- Purpose: stop two crossed links of a folding frame at their open angle, 29° between centrelines.
- It sits on the inner link's outer face, on an M8 bolt 57.75 mm from the crossing.
- The outer link is 24 mm wide. Its straight edge must meet the stop at exactly that angle.
- Measured from the inner link's face, the outer link's thickness lies between 1.0 and 7.4 mm, play included.
- On some frames a brake's flat arm is clamped on top by the same bolt. It must not touch the outer link.
- Load: up to 5 kN from the link's edge when the loaded frame is jolted.
- Wet and muddy outdoors; 400 needed a year.

At 29° the bolt lies 57.75 × sin 29° = 28 mm from the outer link's centreline. Taking off the link's 12 mm half width leaves a 16 mm radius, or 32 mm in diameter, for a collar without play.

A round stop works at any rotation. Nobody has to turn it to a mark while tightening the bolt, and a marked spot can be turned away later.

With play, though, a 32 mm collar would miss the exact angle by up to 0.45°. The 8 mm bolt has 0.2 mm of play to each side in the collar's bore, and as much in the inner link's 8.4 mm hole. The collar can thus shift by 0.4 mm, at 57.75 × cos 29° = 50.5 mm from the crossing. Friction doesn't prevent it: at 0.15, a clamping force of about 17 kN holds only some 2.5 kN of the 5 kN. The collar is therefore 32.8 mm in diameter, and is pushed away from the outer link as far as it goes while the bolt is tightened. That puts its edge in the right place, and a jolt finds no play left.

It is 8 mm thick with 0.5 mm chamfers. The plain face therefore runs from 0.5 to 7.5 mm and covers the link's full thickness and play. It also holds a brake arm 0.6 mm clear of the link.

S355 is enough. Under 5 kN on a 6 mm edge the contact beds in to a flat about 1 mm wide and less than 0.01 mm deep, which hardly changes the angle.

The collar is turned from bar with an 8.4 mm bore, then blackened and oiled.

The part in FreeCAD (millimetres):

```python
"""Stop collar. Bolted to an inner link, pushed away from the outer link as far as it goes. The outer link's edge meets it at the frame's open angle."""

import FreeCAD as App
import Part
from FreeCAD import Vector

M8_CLEAR = 8.4
COLLAR_D, COLLAR_T = 32.8, 8  # the stops that the outer links open against; the diameter includes 0.8 for the bolt's play

collar = Part.makeCylinder(COLLAR_D / 2, COLLAR_T)
rims = [e for e in collar.Edges if isinstance(e.Curve, Part.Circle)]
collar = collar.makeChamfer(0.5, rims)
collar = collar.cut(Part.makeCylinder(M8_CLEAR / 2, COLLAR_T + 2, Vector(0, 0, -1)))

result = collar
Part.show(result)
```
